Mains cable, air hose and water hose reach the moving bridge of a stone polisher from a drag chain outside the wall, and a support is needed that carries them and the chain's end across from the bridge. It starts at the flat side of a 60 mm high steel arm; from that face the cable glands are centred at 310 mm (M32, for water), 360 (M25, air) and 410 (M25, mains), with the hoses rising through them and their nuts on top. The chain's hanger is welded on below, from 230 to 280, and holds the chain's middle at 360. Hanger, chain and hoses weigh up to 100 N, centred 100 mm to one side, slurry drips on it, and 60 a year are built.

This is a light cantilever that must also offer a flat, thin seat for three gland nuts. A channel folded from 3 mm S235 does both: 70 mm wide, with 40 mm legs pointing down so that water can't collect. It is 440 mm long, laser-cut with its holes and painted after welding.

At the arm, 100 N x 360 mm = 36 N m gives 15 MPa in the legs' edges. The offset load also twists it with 10 N m. An open channel is soft in twist, so it turns by about 1.4° at the hanger's weld, 255 mm out, at 23 MPa. The chain's end tolerates that, and a closed tube would shut the glands' heads in.

The holes are 32.5 and 25.5 mm. The M32 gland's head is 39 mm across, which fits the 64 mm between the legs. Its nut on top measures 43 mm over its corners, which fits the 50 mm spacing. The 40 mm legs also stay within the arm's height for the weld.

CAD program (FreeCAD, mm):

```python
"""Hose bracket. z runs outward from the arm's face, and y is up, with the bracket's top at y = 0."""

import FreeCAD as App
import Part
from FreeCAD import Vector

BEAM_L = 4540
BEAM_END_T = 20
TRUCK_X = BEAM_L / 2 + BEAM_END_T
HOSE_BRACKET = (70, 40, 3, 440)
WATER_X, AIR_X, MAINS_X, HOSE_GLAND_HOLE = 2600, 2650, 2700, 32
GLAND_HOLE = 25


def rounded_block(w, y0, y1, long, r):
    """A block along z, centred on x, with its two upper long edges rounded."""
    block = Part.makeBox(w, y1 - y0, long, Vector(-w / 2, y0, 0))
    edges = [e for e in block.Edges
             if abs(e.CenterOfMass.z - long / 2) < 1e-6 and abs(e.CenterOfMass.y - y1) < 1e-6]
    return block.makeFillet(r, edges)


def make_hose_bracket():
    w, h, t, long = HOSE_BRACKET
    r = t  # inside bend radius
    outer = rounded_block(w, -h, 0, long, r + t)
    inner = rounded_block(w - 2 * t, -h, -t, long, r)
    bracket = outer.cut(inner)
    for x, d in ((WATER_X, HOSE_GLAND_HOLE), (AIR_X, GLAND_HOLE), (MAINS_X, GLAND_HOLE)):
        hole = Part.makeCylinder((d + 0.5) / 2, t + 2, Vector(0, 1, x - TRUCK_X), Vector(0, -1, 0))
        bracket = bracket.cut(hole)
    return bracket.removeSplitter()


result = make_hose_bracket()
Part.show(result)
```
